This is the moving half of the fold joint at the root of a drone's arm. The datum is the centre of the fixed fork's butt face, with x outward along the arm and z up. It holds a 22 mm laminate tube, located by a 4 mm cross dowel at x 14, and passes a 14 mm cable bush on the axis. It turns on a 6 mm bush at x 0, z −12.5, between fork lugs 16 mm apart, and folds down 93° until it meets a fork edge 7.0 mm behind and 7.8 mm below the pin. A 6 mm wide latch pivots on a 3 mm dowel at x 6, z 18, with a 3.8 mm spring under it at x 13. When folded, a hook on the fork must catch it about 13 mm out from the pin. Landing presses it against the butt with 15 N m. Dry outdoor use; 1,200 a year.

Everything here hangs on one rigid relation between tube, pin and butt face, so I mill it in one piece from 6061-T6 and anodise it. The head keeps its full 26 mm width up to 14 mm above the axis, or 26.5 above the pin. Taken there, 15 N m becomes about 570 N of plain compression.

The tube socket is 36 mm deep with a 1.5 mm wall. A 1 mm sawn slit under it and an M3 screw through two ears at x 33 clamp the tube. The slit stops about 19 mm from the butt at the bore, so the ring round the dowel stays nearly whole.

The knuckle is 15.8 mm wide, for 0.2 mm of play between the lugs. Below it a sloped keel meets the fork's edge as the fold stop, and ends in a toe for the hook. Two cheeks 6.2 mm apart guide the latch.

CAD program (build123d, mm):

```python
"""Arm sleeve."""

import math
from collections import namedtuple
from functools import cache
from build123d import *

BASE = (Align.CENTER, Align.CENTER, Align.MIN)
TOP = (Align.CENTER, Align.CENTER, Align.MAX)
CUT = Mode.SUBTRACT
M3 = 3
M3_CLEAR = 3.4
EDGE = 0.3  # lead-in of the bores and of the knuckle's edges
Fold = namedtuple("Fold", "tube tilt half top pin_z pin knuckle gap length floor back heel throat throat_top keel groove clip clip_t")
ARM_FOLD = Fold(tube=22, tilt=6.5, half=13, top=14, pin_z=-12.5, pin=4, knuckle=4.5, gap=16, length=41, floor=5, back=-16, heel=-21,
                throat=6.1, throat_top=8, keel=14, groove=3.2, clip=7, clip_t=0.6)
SLEEVE_WALL, HEAD_L, RIB_L, RIB_HALF = 1.5, 10, 19, 3.5
EAR_X, EAR_DROP, EAR_HALF, EAR_R, SPOT_D = 33, 4.5, 5, 4.5, 6.5
SLIT, SAW_D, SAW_END = 1, 40, 25
CORNER, FOLD_PLAY, LUG_PLAY, EAR_BLEND = 2.2, 0.2, 0.3, 6.2
KNUCKLE_LEAD = (140, 240)  # the arc of a knuckle that enters the fork first
CABLE_BORE, BUSH_D = 14, 6
CHEEK_HALF = 7
CHEEK_H = 7.5
LATCH_X = 6
LATCH_RISE = 4
DOWEL = 3
DOWEL_GRIP = 0.03  # the undersize reamers for dowels
DOWEL_HOLE = DOWEL - DOWEL_GRIP
LATCH_W = 6
SPRING_X = 7
SPRING_SEAT = 4.2
SPRING_SINK = 1.5
TOE_L = 13.5
TOE_ROOT = 8.5
KEY_D = 4
ROOT_KEY_X = 14
ROOT_KEY_L = 26


def rounded(points):
    """A face through corners (x, y), or (x, y, radius)."""
    corners, edges, stops = [Vector(p[0], p[1]) for p in points], [], []
    for k, (point, here) in enumerate(zip(points, corners)):
        back, on = (corners[k - 1] - here).normalized(), (corners[(k + 1) % len(points)] - here).normalized()
        if len(point) < 3 or not point[2]:
            stops.append((here, None, here))
            continue
        half = math.acos(back.dot(on)) / 2
        reach = point[2] / math.tan(half)
        stops.append((here + back * reach, here + (back + on).normalized() * (point[2] / math.sin(half) - point[2]), here + on * reach))
    for (start, middle, end), following in zip(stops, stops[1:] + stops[:1]):
        if middle is not None:
            edges.append(Edge.make_three_point_arc(start, middle, end))
        if (following[0] - end).length > 1e-6:
            edges.append(Edge.make_line(end, following[0]))
    face = Face(Wire(edges))
    return face if face.normal_at().Z > 0 else -face


def both_sides(half):
    """An outline from its half at +x."""
    return half + [(-p[0], *p[1:]) for p in reversed(half)]


def turned(x, y, degrees):
    c, s = math.cos(math.radians(degrees)), math.sin(math.radians(degrees))
    return x * c - y * s, x * s + y * c


def revolved(profile):
    """A round piece about z, from its corners (radius, z)."""
    with BuildPart() as piece:
        with BuildSketch(Plane.XZ) as section:
            add(rounded(profile))
        revolve(section.sketch, axis=Axis.Z)
    return piece.part


def led_in(diameter, start, end):
    """A hole along z with a lead-in at each end."""
    r = diameter / 2
    return revolved([(0, start), (r + EDGE, start), (r, start + EDGE), (r, end - EDGE), (r + EDGE, end), (0, end)])


def across(x, z, y=0):
    """A place whose own z runs along +y."""
    return Location((x, y, z), (-90, 0, 0))


def ear_z(fold):
    return -fold.tube / 2 - EAR_DROP


def saw_z(fold):
    return 1 - fold.tube / 2 - SAW_D / 2


def on_keel(fold, along):
    """A point of the keel, that far from the knuckle."""
    x, z = turned(along, -fold.knuckle, -fold.keel)
    return x, fold.pin_z + z


def sleeve(fold, pin_hole, keel_end):
    """The moving half: a slit socket for the tube, with the knuckle below and the latch's cheeks above."""
    r, cheek, ear = fold.tube / 2 + SLEEVE_WALL, fold.top + CHEEK_H, ear_z(fold) - EAR_R
    room, lug = fold.knuckle + LUG_PLAY, (fold.gap - FOLD_PLAY) / 2
    shoulder = math.degrees(math.atan2(RIB_HALF, fold.top) + math.acos(r / math.hypot(RIB_HALF, fold.top))) - 2
    with BuildPart() as piece:
        with BuildSketch(Plane.YZ.offset(HEAD_L)) as barrel:
            Circle(r)
            Rectangle(2 * EAR_HALF, -ear + 1, align=(Align.CENTER, Align.MAX))
            fillet(barrel.vertices().filter_by(lambda v: abs(abs(v.X) - EAR_HALF) < 0.01 and v.Y > ear), EAR_BLEND)
        extrude(barrel.sketch, fold.length - HEAD_L)
        with BuildSketch(Plane.YZ.offset(HEAD_L)) as rib:
            add(rounded(both_sides([turned(0, r, -shoulder), (RIB_HALF, fold.top)])))
        extrude(rib.sketch, RIB_L - HEAD_L)
        with Locations((HEAD_L, 0, 0)):
            Box(2 * HEAD_L, 2 * fold.half, 60, align=(Align.MAX, Align.CENTER, Align.CENTER))
        with BuildSketch(Plane.XZ) as side:
            add(rounded([(0, fold.pin_z), on_keel(fold, 0), *keel_end, (keel_end[-1][0], -r, CORNER), (EAR_X - EAR_R, -r, CORNER), (EAR_X - EAR_R, ear, 4), (EAR_X + EAR_R, ear, 4),
                         (EAR_X + EAR_R, -r, CORNER), (fold.length + 1, -r), (fold.length + 1, fold.top + 1), (HEAD_L + 1, fold.top + 1), (HEAD_L + 1, cheek),
                         (0, cheek, 1)]))
            with Locations((0, fold.pin_z)):
                Circle(fold.knuckle)
            fillet(side.vertices().sort_by_distance((0, fold.pin_z + fold.knuckle))[0], CORNER)
        extrude(side.sketch, fold.half + 1, both=True, mode=Mode.INTERSECT)
        with BuildSketch(Plane.XZ) as crown:
            add(rounded([(HEAD_L - 4, cheek + 1), (HEAD_L - 4, cheek), (HEAD_L, cheek, 3.5), (HEAD_L, fold.top + 1), (HEAD_L + 2, fold.top + 1), (HEAD_L + 2, cheek + 1)]))
        extrude(crown.sketch, fold.half + 1, both=True, mode=CUT)
        with Locations((0, 0, fold.top)):
            Box(30, LATCH_W + FOLD_PLAY, 20, align=BASE, mode=CUT)
        for way in (-1, 1):
            if fold.half > CHEEK_HALF:
                with Locations((0, way * (CHEEK_HALF + 5), fold.top)):
                    Box(30, 10, 20, align=BASE, mode=CUT)
            # Room for the fork's lugs
            with BuildSketch(Plane.XZ.offset(way * lug)) as relief:
                with Locations((0, fold.pin_z)):
                    Circle(room)
                    Rectangle(room, room, rotation=45, align=Align.MIN)
                with Locations((0, -r)):
                    Rectangle(2 * (HEAD_L + CORNER) + 1, 10, align=(Align.CENTER, Align.MAX))
            extrude(relief.sketch, way * 10, mode=CUT)
            with BuildSketch(Plane((0, 0, fold.pin_z), x_dir=(1, 0, 0), z_dir=(0, 0, 1))) as lead_in:
                add(rounded([(fold.knuckle - 2 * EDGE, way * (lug + EDGE)), (fold.knuckle + EDGE, way * (lug + EDGE)), (fold.knuckle + EDGE, way * (lug - 2 * EDGE))]))
            pin_axis = Axis((0, 0, fold.pin_z), (0, -1, 0))
            revolve(lead_in.sketch.rotate(pin_axis, KNUCKLE_LEAD[0]), pin_axis, KNUCKLE_LEAD[1] - KNUCKLE_LEAD[0], mode=CUT)
        with Locations(Location((fold.floor, 0, 0), (0, 90, 0))):
            Cylinder(fold.tube / 2, fold.length, align=BASE, mode=CUT)
        with Locations(Location((fold.length, 0, 0), (0, 90, 0))):
            Cone(fold.tube / 2, fold.tube / 2 + EDGE, EDGE, align=TOP, mode=CUT)
        add(across(0, fold.pin_z) * led_in(pin_hole, -lug, lug), mode=CUT)
        add(across(LATCH_X, fold.top + LATCH_RISE) * led_in(DOWEL_HOLE, -CHEEK_HALF, CHEEK_HALF), mode=CUT)
        with Locations(across(EAR_X, ear_z(fold))):
            Cylinder(M3 / 2, 40, mode=CUT)
            Cylinder(M3_CLEAR / 2, 20, align=BASE, mode=CUT)
        with Locations(across(EAR_X, ear_z(fold), EAR_HALF - 0.3)):
            Cylinder(SPOT_D / 2, 20, align=BASE, mode=CUT)
        with BuildSketch(Plane.XZ) as slit:
            SlotCenterPoint((SAW_END + 20, saw_z(fold)), (SAW_END, saw_z(fold)), SAW_D)
        extrude(slit.sketch, SLIT / 2, both=True, mode=CUT)
        with Locations((LATCH_X + SPRING_X, 0, fold.top - SPRING_SINK)):
            Cylinder(SPRING_SEAT / 2, 5, align=BASE, mode=CUT)
    return piece.part


@cache
def make_arm_sleeve():
    f = ARM_FOLD
    flank = f.pin_z - f.knuckle
    with BuildPart() as piece:
        add(sleeve(f, BUSH_D, [(*on_keel(f, TOE_L), 1), (TOE_L, flank), (TOE_ROOT, flank, CORNER)]))
        Cylinder(CABLE_BORE / 2, 4 * f.floor, rotation=(0, 90, 0), mode=CUT)
        with Locations(across(ROOT_KEY_X, 0)):
            Cylinder((KEY_D - DOWEL_GRIP) / 2, ROOT_KEY_L, mode=CUT)
    return piece.part


result = make_arm_sleeve()
```
